A 50 lb dumbbell needs a grip that joins its two end discs.

1. The discs' inner faces stand 119 mm apart, 59.5 mm each side of the middle.
2. Each disc has a square hole on the axis, 20 mm across with 3 mm corner radii and 6.8 mm deep. Beyond it is a recess for a 4 mm washer, 28 mm across.
3. An M10 x 25 screw through the washer must pull the disc tight against the handle. The disc may not turn or rock.
4. The weights bend each joint with 7 N m at rest; allow for ten times that.
5. The grip is 28 to 36 mm thick, with 95 mm clear for a bare hand.
6. It must stand sweat for ten years.
7. 20,000 are needed a year.

I turn the handle from C45 bar, mill the squares, tap the ends and chrome plate it against sweat. The grip is 32 mm thick, with a knurl 92 mm long on a middle raised 0.3 mm above the necks.

Each end flares to a 37.5 mm collar, which gives the disc a broad seat square to the axis. At 70 N m the screw pulls with 70 / 0.01875 = 3.7 kN, 64 MPa in an M10. The neck, 31.4 mm thick, sees 23 MPa. Between the flares 105 mm stays clear.

The square stub is 20.04 mm across, a light press fit that keys the disc. It is 6.5 mm long in a 6.8 mm hole, so the washer clamps the disc and never lands on the stub. A 0.5 mm chamfer starts it. The thread runs 26 mm deep in a 30 mm drilled hole, which leaves the tap room for chips.

The part in OpenSCAD (millimetres):

```openscad
// Handle. The raised middle of the grip is diamond-knurled, but drawn smooth here; a square stub at each end is pressed into a disc and keys it.

$fn = 96;
eps = 0.01;

GRIP_D = 32;
KNURL_L = 92;
NECK_D = 31.4;
COLLAR_D = 37.5;
COLLAR_L = 7;
COLLAR_LAND = 1;
HEAD_GAP = 119;

// a square press fit
STUB_W = 20;
STUB_CORNER = 3;
STUB_L = 6.5;
STUB_CHAMFER = 0.5;
STUB_PRESS = 0.04;

BOLT_D = 10;
BOLT_TAP_DRILL = 8.5;
BOLT_TAP_DEPTH = 26;
BOLT_DRILL_DEPTH = 30;
CENTRE_D = 11.5;
CENTRE_ANGLE = 60;

// Radius and length from the knurl's end to the collar's face.
collar = HEAD_GAP / 2;
handle_profile = [
    [GRIP_D / 2, KNURL_L / 2],
    [NECK_D / 2, KNURL_L / 2 + 0.7],
    [NECK_D / 2, collar - COLLAR_L],
    [COLLAR_D / 2, collar - COLLAR_LAND],
    [COLLAR_D / 2, collar]
];

module grip() {
    lower_profile = [
        for (i = [len(handle_profile) - 1 : -1 : 0])
            [handle_profile[i][0], -handle_profile[i][1]]
    ];
    rotate_extrude()
        polygon(concat([[0, -collar]], lower_profile, handle_profile, [[0, collar]]));
}

// Stands on z = 0 and reaches eps below it, into the collar.
module stub() {
    c = (STUB_W + STUB_PRESS) / 2 - STUB_CORNER;
    hull()
        for (x = [-c, c], y = [-c, c])
            translate([x, y, -eps]) {
                cylinder(h = STUB_L - STUB_CHAMFER + eps, r = STUB_CORNER);
                translate([0, 0, STUB_L - STUB_CHAMFER + eps])
                    cylinder(h = STUB_CHAMFER, r1 = STUB_CORNER, r2 = STUB_CORNER - STUB_CHAMFER);
            }
}

// Goes down from z = 0, the stub's face.
module bolt_hole() {
    slope = tan(CENTRE_ANGLE / 2);
    rotate_extrude()
        polygon([
            [0, eps],
            [CENTRE_D / 2 + eps * slope, eps],
            [BOLT_D / 2, -(CENTRE_D - BOLT_D) / 2 / slope],
            [BOLT_D / 2, -BOLT_TAP_DEPTH],
            [BOLT_TAP_DRILL / 2, -BOLT_TAP_DEPTH],
            [BOLT_TAP_DRILL / 2, -BOLT_DRILL_DEPTH],
            [0, -BOLT_DRILL_DEPTH]
        ]);
}

module both_ends() {
    children();
    mirror([0, 0, 1]) children();
}

difference() {
    union() {
        grip();
        both_ends()
            translate([0, 0, HEAD_GAP / 2 + eps - eps]) stub();
    }
    both_ends()
        translate([0, 0, HEAD_GAP / 2 + STUB_L]) bolt_hole();
}
```
